The last gear of a robot vacuum's wheel drive also has to carry the wheel, at 87 rpm, in a greased case that gets damp. Measured along the axle from the inner end of the inner bush, that bush (bore 6) reaches to 4 and the outer one (bore 8) from 10 to 16; an acetal pinion of 12 teeth, module 0.8 and shift +0.3 lies from 3.6 to 9.6 at a centre distance of 20.8, for a reduction of 10:3, and the wheel's hub starts at 17.3 with a hexagon socket 6.1 across flats and 5.3 deep, held by a 2.6 mm screw from outside. The peak torque is 0.3 N m, the wheel's load reaches 57 N at 20.8 when someone leans on the robot, and each of 50,000 robots a year takes two.

Gear, shaft and wheel seat are one nylon moulding. A steel shaft would need a joint for 0.3 N m, and the stresses don't call for it: bending at the outer bush is 57 x 7.8 = 445 N mm, about 10 MPa, and torsion in the hexagon about 7 MPa. Nylon also runs well against the acetal pinion.

The gear has 40 teeth and is 5.2 mm wide. The tooth force is 0.3 / 0.016 = 19 N, about 13 MPa at the root. Recesses of 1.4 mm on both sides leave a web of 2.4, and the shaft is cored, so that neither sinks.

Nylon swells in the damp, so the journals are at most 5.84 and 7.84 mm, each with 0.16 of play or more in its bush.

The hexagon, 6 mm across flats and 4.6 long, drives the wheel. The wheel seats on the shoulder below it, and the screw only keeps it there.

The part in CadQuery (millimetres):

```python
"""Output gear, drawn from its teeth's inner face, 4.2 outward of the inner bush's inner end; z points toward the wheel.
OUTPUT_W, BUSH_W and HEX_W are measured from the motor's face, 5.7 inward of that end."""

from math import acos, cos, degrees, pi, radians, sin, tan
import cadquery as cq

DEEP = 0.6
PILOT = 2.05
WHEEL_X = 106.5
WHEEL_WEB = 9.8
ARM_X = 88
COARSE = 0.8
OUTPUT_Z = 40
SHIFT = 0.3
OUTPUT_W = 9.9
BUSH_W = 15.7
HEX_W = 23
OUTPUT_HEX = 6
BUSH_D, INNER_BUSH_D, BUSH_PLAY = 8, 6, 0.16  # the journals' play leaves room for the nylon to swell


def polar(r, angle):
    return r * cos(radians(angle)), r * sin(radians(angle))


def turned(*profile):
    """A profile of (r, z) revolved about z."""
    return cq.Workplane("XZ").polyline(profile).close().revolve(360, (0, 0), (0, 1))


def post(d, z0, z1, slope):
    """A round hole, d across at z0."""
    return turned((0, z0), (d / 2, z0), (d / 2 - abs(z1 - z0) * tan(radians(slope)), z1), (0, z1))


def pilot(d, z0, z1, slope):
    """A bore with a lead-in at z0."""
    lead = 0.3 if z1 > z0 else -0.3
    return turned((0, z0), (d / 2 + 0.3, z0), (d / 2, z0 + lead), (d / 2 - abs(z1 - z0) * tan(radians(slope)), z1), (0, z1))


def gear_outline(module, teeth, shift, backlash=0):
    """Involute teeth of 20 degrees, the first on the x axis."""
    pitch, alpha = module * teeth / 2, radians(20)
    base, tip, root = pitch * cos(alpha), pitch + module * (1 + shift), pitch - module * (1.25 - shift)

    def involute(a):
        return tan(a) - a

    def half(r):
        thickness = module * (pi / 2 + 2 * shift * tan(alpha)) - backlash
        return degrees(thickness / (2 * pitch) + involute(alpha) - involute(acos(min(base / r, 1))))

    step = 360 / teeth
    flank = [(r, half(r)) for r in (base, 0.6 * base + 0.4 * tip, tip)]
    outline = cq.Workplane("XY")
    for k in range(teeth):
        up, down = ([polar(r, k * step + way * a) for r, a in flank] for way in (-1, 1))
        gap = [polar(root, k * step + flank[0][1]), polar(root, (k + 1) * step - flank[0][1])]
        outline = outline.lineTo(*up[0]) if k else outline.moveTo(*up[0])
        outline = (
            outline.threePointArc(up[1], up[2])
            .lineTo(*down[2])
            .threePointArc(down[1], down[0])
            .lineTo(*gap[0])
            .lineTo(*gap[1])
        )
    return outline.close()


OUTPUT_FACE, HEX_END = 5.2, WHEEL_X + WHEEL_WEB - ARM_X - 0.7  # the wheel seats on the shoulder below the hexagon, clear of the gate's scar


def make_output_gear():
    def z(w):
        return w - OUTPUT_W

    outer, inner = (BUSH_D - BUSH_PLAY) / 2, (INNER_BUSH_D - BUSH_PLAY) / 2
    shaft = turned(
        (0, -5.5),
        (2.6, -5.5),
        (inner - 0.05, -5.1),
        (inner, 0),
        (4.7, 2),
        (4.7, z(BUSH_W) - 0.15),
        (outer, z(BUSH_W) - 0.15),
        (outer - 0.07, z(HEX_W)),
        (0, z(HEX_W)),
    )
    hexagon = (
        cq.Workplane("XY", origin=(0, 0, z(HEX_W)))
        .polygon(6, OUTPUT_HEX / cos(radians(30)))
        .extrude(HEX_END - HEX_W, taper=DEEP)
    )
    return (
        gear_outline(COARSE, OUTPUT_Z, -SHIFT, 0.12)
        .extrude(OUTPUT_FACE)
        .cut(turned((4.4, 0), (12.6, 0), (12.4, 1.4), (4.6, 1.4)))
        .cut(turned((4.8, OUTPUT_FACE), (12.6, OUTPUT_FACE), (12.4, 3.8), (5, 3.8)))
        .union(shaft)
        .union(hexagon)
        .cut(post(3.6, -5.5, 9, DEEP))
        .cut(pilot(PILOT, z(HEX_END), z(HEX_END) - 7.5, DEEP))
    )


result = make_output_gear()
```
